A robot vacuum drives on two wheels over wet tiles, rugs and 20 mm door sills. This is the running surface of one.
- Hub: an ABS drum, 60 across and 18 wide.
- Axle height: 35 above the floor.
- Room: from the wheel's middle plane, a gear case stands 10 to one side and a wall 10.6 to the other, at its nearest.
- Torque: 0.8 N m at stall.
- Load: up to 40 N when the robot lands on one wheel.
- It must grip a sill's edge, run quietly and never creep round the hub.
- 100,000 a year.

Grip on wet tile calls for a soft material, and 0.8 N m must not turn it on the hub. TPE of a grade that bonds to ABS, moulded straight over the drum, settles both: at 30 mm radius the pull is 27 N on 3,400 mm² of bond, under 0.01 MPa.

The tyre is 70 across and 18 wide, which leaves 1 mm to the gear case and 1.6 to the wall. That makes it 5 mm thick on the drum.

Each half of the width has 20 cross grooves, 3.4 wide and 1.8 deep, whose edges can catch a sill's corner. The two rows are staggered by half a pitch. The pitch is 11 mm, so when one row is over a groove the other stands on a block, and the wheel rolls without a beat. The mould parts between the rows, and each half pulls straight off its grooves.

The part in CadQuery (millimetres):

```python
"""Tyre. The origin is on the axle, in the gear case's face; z points to the gear case, and the wheel's middle plane is at z = -10."""

import math

import cadquery as cq

DRAFT = 0.6  # degrees, on moulded faces over 3 high
SIDES = (-1, 1)  # the halves of the width: toward the wall, toward the gear case
TYRE_R = 35
TYRE_W = 18
HUB_R = 30
TREADS = 20


def narrowing(height):
    """How far a drafted face leans in over the height."""
    return height * math.tan(math.radians(DRAFT))


def turned(points):
    """A solid of revolution about the axle, from (radius, z) points."""
    return cq.Workplane("XZ").polyline(points).close().revolve(360, (0, 0), (0, 1))


def hub_rim():
    return turned([(0, -1 - TYRE_W), (HUB_R, -1 - TYRE_W), (HUB_R, -17), (HUB_R - narrowing(16), -1), (0, -1)])


middle, step = -1 - TYRE_W / 2, 360 / TREADS
lean = narrowing(TYRE_W / 2)

result = cq.Workplane("XY")
for side in SIDES:
    end = middle + side * TYRE_W / 2
    half = turned([(0, middle), (TYRE_R, middle), (TYRE_R - lean, end), (0, end)])
    # each groove is widest at the tyre's side and runs out past the middle plane
    groove = (
        cq.Workplane(cq.Plane(origin=(0, 0, end), xDir=(1, 0, 0), normal=(0, 0, -side)))
        .center(TYRE_R - 0.4, 0)
        .rect(2.8 + 2 * lean, 3.4 + 2 * lean)
        .extrude(TYRE_W / 2 + 1, taper=DRAFT)
    )
    for k in range(TREADS):
        half = half.cut(groove.rotate((0, 0, 0), (0, 0, 1), step * (k + side / 4)))
    result = half if side == SIDES[0] else result.union(half)

result = result.cut(hub_rim())
```
